Two of these posts, 200 a year, stand at mid-length on a mobile robot's chassis, where they bear the conveyor deck above the drive wheels and guide it into place as a crane lowers it. Each stands in a notch 25.2 mm wide and 25 deep in the top edge of a 4 mm upright steel girder; from the notch's floor the deck's underside lies 42 mm up, and there a square tube with a 2 mm wall offers a 13 mm hole on the post's axis. The posts stand 924 mm apart across the robot. The deck's four fixing screws, 600 mm ahead of and behind them and 460 mm either side of the robot's middle line, have 2 mm of play each way, so the deck must land closer than that; a post may have to bear 1.8 kN.

Bearing and guiding are both round jobs, so the post is turned from 25 mm S235 bar, which fills the notch with 0.2 mm to spare and welds to the girder over 25 mm of height.

The shoulder is faced 42 mm above the foot and carries the deck. Between the tube's 13 mm hole and the 1 mm edge chamfer it still has about 280 mm² of contact, so 1.8 kN makes 6 MPa.

Above it stands a pilot of 11 mm diameter, 10 mm high. In the 13 mm hole it leaves 1 mm each way. The screws sit further out than the posts, so a deck shifted and twisted as far as both holes allow lies up to 1.8 mm off there, within their 2 mm. A 10 mm pilot would leave 1.5 mm each way, enough only for a deck that lands square: twisted too, it could lie 2.8 mm off at the screws, 0.8 mm too far for them to find their threads. The pilot's upper half tapers to 5 mm, which lets it catch the hole when the deck hangs up to 4 mm off.

The model, in OpenSCAD:

```openscad
// Middle post.

$fn = 96;

DECK_Z = 292;
CREST_Z = 235;
CREST_NOTCH = 25;
POST_D = 25;
PILOT = [11, 10, 5];  // diameter, height, diameter of the tip
TUBE = 40;

length = DECK_Z - TUBE - CREST_Z + CREST_NOTCH;
d = PILOT[0];
high = PILOT[1];
tip = PILOT[2];

// A round piece, from the corners (diameter, z) of its half section.
module turned(corners) {
    rotate_extrude()
        polygon([for (c = corners) [c[0] / 2, c[1]]]);
}

turned([
    [0, 0],
    [POST_D, 0],
    [POST_D, length - 1],
    [POST_D - 2, length],
    [d, length],
    [d, length + high - 5],
    [tip, length + high],
    [0, length + high]
]);
```
